This lid closes a folded steel box and carries everything above it. Datum: centre of the top face, x right, y rearward, mm.

- Box: 298 square, M4 nuts under its flanges at x ±140, y −140 and 136.
- Spindle: two upright plates. At x −80, M4 threads at y −116 and −4, 3 mm dowels at −104 and −18. At x −44, threads at −110 and −82, dowels at −120 and −72. The dowels align two bearings 33 apart, which allow 10 minutes of arc.
- Slide base: dowels at (−78, 24) and (−78, 128). At x −102 and −54, M5 screws enter it from below at y 30 and come down through it at y 102.
- Post at (100, −16): 16 mm spigot, 5 long, drawn down by an M8 screw and washer plate.
- 6 mm hose at (−100, −96); M4 earth screw from below at (−45, 80).

Wiped with alcohol. 60 a year.

Nearly every position is given, so what remains is thickness, outline and how true the holes are.

I take 6 mm 6061-T6 plate. It gives the two M5 screws from above 6 mm of thread and the dowels 6 mm of grip. It is also 1 mm thicker than the post's spigot is long, so the M8 screw clamps the deck instead of bottoming on the spigot.

A laser cuts the outline, 300 mm square with 3 mm corners, which covers the box by 1 mm all round. Laser-cut holes are not good enough for the bearings. The dowel holes are therefore reamed on the mill in one set-up, 2.98 mm for a tight pin, and the spindle's four are held within 0.02 mm. The screws have normal clearance, so the dowels alone place the spindle and the slide base.

The four box screws are countersunk and sit flush for wiping. The top edge has a 1 mm chamfer. Anodising finishes it, except at the earth screw: the film insulates, so the threaded hole and a 12 mm circle round it on the underside are masked, and the earth lead's tag seats on bare metal.

The part in FreeCAD (millimetres):

```python
"""Deck."""

import FreeCAD as App
import Part
from FreeCAD import Vector

CLEAR = {3: 3.4, 4: 4.5, 5: 5.5, 6: 6.6, 8: 9.0}
SINK = 2.24  # head of ISO 10642, in diameters
LEAD = 0.4  # lead-in of the hose's and the post's holes
DECK_W, DECK_T, DECK_R, DECK_CHAMFER = 300, 6, 3, 1
DECK_SCREW_AT, DECK_SCREW_REAR = 140, 136  # clear of the flange's bend; at the rear, screw and driver pass the cross slide
DECK_EARTH_AT = (-45, 80)
SPINDLE_Y = -96
PLATE_T = 8
MOTOR_PLATE_X, BEARING_PLATE_X = -76, -48  # their inner faces
MOTOR_PLATE_SCREWS, MOTOR_PLATE_DOWELS = (-20, 92), (-8, 78)  # from the spindle's axis
BEARING_PLATE_SCREWS, BEARING_PLATE_DOWELS = (-14, 14), (-24, 24)
DOWEL_PRESS = 2.98
HOSE_X = -100
HOSE_HOLE = 7
BASE_PLATE_TOP_SCREWS, BASE_PLATE_LOW_SCREWS, BASE_PLATE_SCREW_X = 102, 30, 24
BASE_PLATE_DOWELS = (24, 128)
SLIDE_X = -78
POST_AT = (100, -16)
POST_SPIGOT = (16, 5)  # in the deck


def pair(span, at=0):
    return [at - span / 2, at + span / 2]


def drill(point, d, depth, lead=0):
    x, y = point
    tool = Part.makeCylinder(d / 2, depth, Vector(x, y, -depth))
    if lead:
        tool = tool.fuse(Part.makeCone(d / 2, d / 2 + lead, lead, Vector(x, y, -lead)))
    return tool


def countersink(point, size, depth):
    return drill(point, CLEAR[size], depth, (SINK * size - CLEAR[size]) / 2)


DECK_SCREWS = [(x, y) for x in pair(2 * DECK_SCREW_AT) for y in (-DECK_SCREW_AT, DECK_SCREW_REAR)]
SPINDLE_SCREWS = [*[(MOTOR_PLATE_X - PLATE_T / 2, SPINDLE_Y + y) for y in MOTOR_PLATE_SCREWS], *[(BEARING_PLATE_X + PLATE_T / 2, SPINDLE_Y + y) for y in BEARING_PLATE_SCREWS]]
SPINDLE_DOWELS = [*[(MOTOR_PLATE_X - PLATE_T / 2, SPINDLE_Y + y) for y in MOTOR_PLATE_DOWELS], *[(BEARING_PLATE_X + PLATE_T / 2, SPINDLE_Y + y) for y in BEARING_PLATE_DOWELS]]
BASE_TOP_SCREWS = [(x, BASE_PLATE_TOP_SCREWS) for x in pair(2 * BASE_PLATE_SCREW_X, SLIDE_X)]
BASE_LOW_SCREWS = [(x, BASE_PLATE_LOW_SCREWS) for x in pair(2 * BASE_PLATE_SCREW_X, SLIDE_X)]
BASE_DOWELS = [(SLIDE_X, y) for y in BASE_PLATE_DOWELS]

deck = Part.makeBox(DECK_W, DECK_W, DECK_T, Vector(-DECK_W / 2, -DECK_W / 2, -DECK_T))
deck = deck.makeFillet(DECK_R, [e for e in deck.Edges if abs(e.CenterOfMass.z + DECK_T / 2) < 1e-6])
deck = deck.makeChamfer(DECK_CHAMFER, [e for e in deck.Edges if abs(e.CenterOfMass.z) < 1e-6])

holes = [countersink(p, 4, DECK_T) for p in DECK_SCREWS]
for d, points in ((CLEAR[4], SPINDLE_SCREWS), (DOWEL_PRESS, SPINDLE_DOWELS + BASE_DOWELS), (5, BASE_TOP_SCREWS), (CLEAR[5], BASE_LOW_SCREWS), (4, [DECK_EARTH_AT])):
    holes += [drill(p, d, DECK_T) for p in points]
for d, p in ((HOSE_HOLE, (HOSE_X, SPINDLE_Y)), (POST_SPIGOT[0], POST_AT)):
    holes.append(drill(p, d, DECK_T, LEAD))

result = deck.cut(holes)
Part.show(result)
```
